An autosampler's arm carriage slides up and down an 18 mm post on two keys that have 0.15 mm of play, and this small piece presses on the post opposite the keys to take that play up. Measured from the post's axis, the post is smooth there for 5.6 mm to each side of the middle, with a 4.3 mm slit down the centre; the carriage gets a window cut to suit, at most 14 mm wide and 16 mm high, and an O-ring in a 3.4 mm wide groove, whose floor is at radius 11.65 mm, crosses the window's middle and pushes inward with 4 to 10 N. It slides dry at 200 mm/s, may meet dilute acid, and must add no more than 5 N of drag, the keys' share included; 300 a year.

The piece rubs dry on the post and may get wet with acid, which suits HDPE. With friction of about 0.2, the ring's highest push of 10 N makes 2 N of drag here and about 2 N on the keys.

It is milled as a short curved tile. The inner face has the post's own 9 mm radius, so it bears over its whole width. That width is 10 mm, which keeps each edge 0.6 mm inside the smooth strip and leaves a land of 2.85 mm on either side of the slit. With 12 mm of length this makes 68 mm² of contact, and 10 N presses it with only 0.15 MPa.

The length also reaches 4.3 mm past the ring's groove at both ends, so the tile doesn't rock under the ring.

The thickness is 2.8 mm: the 2.65 mm between post and groove floor, plus the 0.15 mm that the keys can move. The ring therefore still bears on the tile when the play is gone.

The part in CadQuery (millimetres):

```python
"""Guide shoe. Rides on the post's smooth side, astride the slit. The O-ring behind it presses with 6 N (4 to 10 over the pieces' scatter), which drags about 2.5 N."""

import cadquery as cq

POST_D = 18
CARRIAGE_D = 27
KEY_PLAY = 0.15
SHOE_W = 10
SHOE_L = 12
ARM_BORE = CARRIAGE_D + 0.3
SHOE_CORD = 2.5
SHOE_SQUEEZE = 0.5
SHOE_GROOVE_D = ARM_BORE - 2 * (SHOE_CORD - SHOE_SQUEEZE)

shoe = (
    cq.Workplane("XY")
    .circle(SHOE_GROOVE_D / 2 + KEY_PLAY)
    .circle(POST_D / 2)
    .extrude(SHOE_L)
    .intersect(
        cq.Workplane("XY")
        .center(-CARRIAGE_D / 2, 0)
        .rect(CARRIAGE_D, SHOE_W)
        .extrude(SHOE_L)
    )
)

result = shoe
```
